- Bracket that carries one side of a drone's tilting nose camera and brakes it.
- Datum: tilt axis, in the bracket's inner plane; distances outward, rearward and up, mm.
- Camera: a 4 mm pivot reaches 4.3 outward. A 2.4 mm pin, 5.3 above the axis when level, reaches 1.9 outward. The pin must be stopped when level and after 90° of downward tilt.
- A rubber ring, 4 mm bore and 1 mm thick, sits on the pivot. Both sides together should hold about 8 mN m.
- Body: two upright walls, 12.7 to 13.7 and 18.4 to 19.6 rearward. Each has a slot open at the top, where it flares to 0.05 to 3.15 outward; below the flare it runs from 0.38 to 2.82, narrowing to 0.46 to 2.74 at its bottom, 7.9 below the axis. A floor closes them 1.0 above the axis.
- Set by hand, seen from outside; 150,000 pieces a year.

The slots ask for a flat tail: 2.2 mm thick, 21 mm long, dropped in from above and shut in by the floor. Two ribs on it stand between the walls and stop it sliding fore and aft, so the cheek needs no screw.

The head is a round ABS cup of 15.6 mm diameter with 1.1 mm walls and a bevelled outer face. Inside, a socket carries the pivot in a 4.25 mm bore. Its mouth is 5.7 mm wide, which leaves 0.85 mm for the 1 mm ring. That 15% squeeze is the brake; the holding torque is still to be tested.

Two ribs in the cup form the stops, each with its face one pin radius off the axis. The cup opens inward, so socket, ribs and tail draw in one direction.

The part in CadQuery (millimetres):

```python
"""Right cheek. Origin on the tilt axis, in the inner plane: Z points outward, Y up, -X rearward. It mirrors the left cheek, which is drawn with +X rearward."""

import math
import cadquery as cq

THIN = 1.0
GAP = 0.2
LEAD_IN = 0.3
DRAFT, RIB_DRAFT = 1.0, 0.6
FLOOR_Z = 14.8
BELLY = [(-35.3, 17, 2.5), (20, 17.3, 3), (24, 11, 2), (44, 11, 3)]
TILT_X = -48
TILT_Z = 13.8
CAMERA_WALL = 1.1
PIVOT_D = 4
TILT_PIN_D = 2.4
RING_D = 1
CHEEK_R = 7.8
CHEEK_FACE_R = 6.3
CHEEK_H = 7.6
CHEEK_BEVEL = 2.2
CHEEK_NECK = 1.5
TAIL_Z, TAIL_T, TAIL_L, TAIL_LOW, TAIL_WALL_X = 0.5, 2.2, 21, 5.9, -29.6


def tan(degrees):
    return math.tan(math.radians(degrees))


def block(x0, x1, y0, y1, z0, z1, draft=DRAFT, inset=0.0):
    """A prism that narrows from z0 toward z1."""
    width, height = x1 - x0 - 2 * inset, y1 - y0 - 2 * inset
    narrowing = 2 * abs(z1 - z0) * tan(draft)
    return (
        cq.Workplane("XY", origin=((x0 + x1) / 2, (y0 + y1) / 2, z0))
        .rect(width, height)
        .workplane(offset=z1 - z0)
        .rect(width - narrowing, height - narrowing)
        .loft(ruled=True)
    )


def turned(points):
    """A profile of (r, z) points, revolved about z."""
    return cq.Workplane("XZ").polyline(points).close().revolve(360, (0, 0, 0), (0, 1, 0))


def bore(d, z0, z1, draft=RIB_DRAFT, lead=LEAD_IN):
    """The pin of a hole with a lead-in chamfer at its mouth, z0."""
    end = d / 2 - (z1 - z0) * tan(draft)
    return turned([(0, z0), (d / 2 + lead, z0), (d / 2, z0 + LEAD_IN), (end, z1), (0, z1)])


def cheek_skin(depth=0.0):
    foot = -1 if depth else CHEEK_NECK
    return turned([
        (0, foot),
        (CHEEK_R - depth, foot),
        (CHEEK_R - depth, TAIL_Z + TAIL_T),
        (CHEEK_R - depth - 0.06, CHEEK_H - CHEEK_BEVEL - 0.3 * depth),
        (CHEEK_FACE_R - 0.55 * depth, CHEEK_H - depth),
        (0, CHEEK_H - depth),
    ])


def make_left_cheek():
    low, high, pin = TAIL_LOW - TILT_Z, FLOOR_Z - 0.05 - TILT_Z, TILT_PIN_D / 2 + 0.01
    hooks = (BELLY[0][0] + 1.3 - TILT_X, TAIL_WALL_X - 1.2 - TILT_X)  # ribs between the belly's two slotted walls
    tail = cq.Workplane("XY", origin=(0, low, TAIL_Z)).box(TAIL_L, high - low, TAIL_T, centered=False)
    part = cheek_skin().union(tail)
    for x in hooks:
        part = part.union(block(x, x + 1.1, low, high, TAIL_Z, TAIL_Z + TAIL_T + 1.3))
    part = part.cut(cheek_skin(CAMERA_WALL))

    # Socket of the pivot and its friction ring; two ribs stop the tilt
    socket_r = (PIVOT_D + 3.8) / 2
    socket = (
        turned([(0, 0), (socket_r - CHEEK_H * tan(RIB_DRAFT), 0), (socket_r, CHEEK_H), (0, CHEEK_H)])
        .union(block(pin, pin + 1.1, 3.2, CHEEK_R, CHEEK_H, 0.3, RIB_DRAFT, -0.06))
        .union(block(-CHEEK_R, -3.2, -pin - 1.1, -pin, CHEEK_H, 0.3, RIB_DRAFT, -0.06))
        .intersect(cheek_skin(THIN / 2))
    )
    return (
        part.union(socket)
        .cut(bore(PIVOT_D + 1.7 * RING_D, 0, 1.4, draft=0, lead=0.2))
        .cut(bore(PIVOT_D + GAP + 0.05, 1.4, CHEEK_H - CAMERA_WALL, lead=0.15))
    )


result = make_left_cheek().mirror("YZ")
```
